- Two of these pins let a mower feel rain: water between them closes a weak 3.3 V circuit.
- Each stands in a plastic console panel, in a 3.0 mm hole that is 6 mm deep. The panel's outer face is the datum.
- The two holes are 10 mm apart. The exposed ends must be close enough for a drop to bridge, but not touch.
- Below the panel, a spring contact stands on a circuit board whose top is 17 mm under the datum. The contact is 7.7 mm long when free and has 1.4 mm of stroke.
- The pin must not turn, sink or work loose under a wiping hand.
- Rain, wet grass and sun for years.
- 16,000 a year.

The pin is a small conductor that stays wet, so it is stainless steel 304. A head on a straight shank suits cold heading: one blow, almost no waste, at 16,000 a year.

The head is 6 mm across and 1.5 mm high, with a sloping edge. Two heads on a 10 mm pitch leave a gap of 4 mm for the water to bridge. The flat underside rests on the panel and stops the pin from sinking.

The shank has a straight knurl of 16 ridges, rolled to 3.09 mm over the ridges, so it presses into the 3.0 mm hole. A smooth shank of that size would stretch the hole by 0.09 / 3.0 = 3%, about where the panel's plastic, ASA, yields. The plastic could then craze and let the pin turn or work loose. The grooves go down to 2.59 mm, so only the ridges bite, 0.045 mm deep, and the plastic that they push aside has room between them. The knurl runs the whole length of the shank, because the lower end has to pass through the hole too. Neutral-cure silicone sealant fills the grooves, to keep rain off the circuit board. It is put round the last 4 mm of the shank when the tip is already through the hole, so that none gets between the tip and the spring contact. The shank is 10 mm long. The spring contact would reach up to 17 − 7.7 = 9.3 mm below the panel's face, so the pin pushes it in by 0.7 mm, half of its stroke. That leaves 0.7 mm for scatter either way. The tip is chamfered to 2.4 mm to enter the hole.

The model, in build123d:

```python
"""Rain pin."""

from build123d import *

RAIN_PIN_LENGTH = 10
RIDGES = 16  # of the knurl


def outline(points, plane=Plane.XY):
    """A sketch: the polygon through these points."""
    return plane * Face(Wire.make_polygon([(*p, 0) for p in points]))


def half_section(points):
    """A sketch to revolve about z: the polygon through these (r, z)."""
    return outline(points, Plane.XZ)


RAIN_PIN = [(0, 1.5), (2, 1.5), (3, 0.8), (3, 0), (1.545, 0), (1.545, 0.4 - RAIN_PIN_LENGTH), (1.2, -RAIN_PIN_LENGTH), (0, -RAIN_PIN_LENGTH)]  # r, z

with BuildPart() as pin:
    revolve(half_section(RAIN_PIN), Axis.Z)
    groove = outline([(1.295, 0), (1.595, -0.3), (1.595, 0.3)])
    with PolarLocations(0, RIDGES, start_angle=180 / RIDGES):  # straight knurl: its ridges bite the panel, its grooves take sealant
        add(Solid.extrude(groove, (0, 0, -RAIN_PIN_LENGTH)), mode=Mode.SUBTRACT)

result = pin.part
```
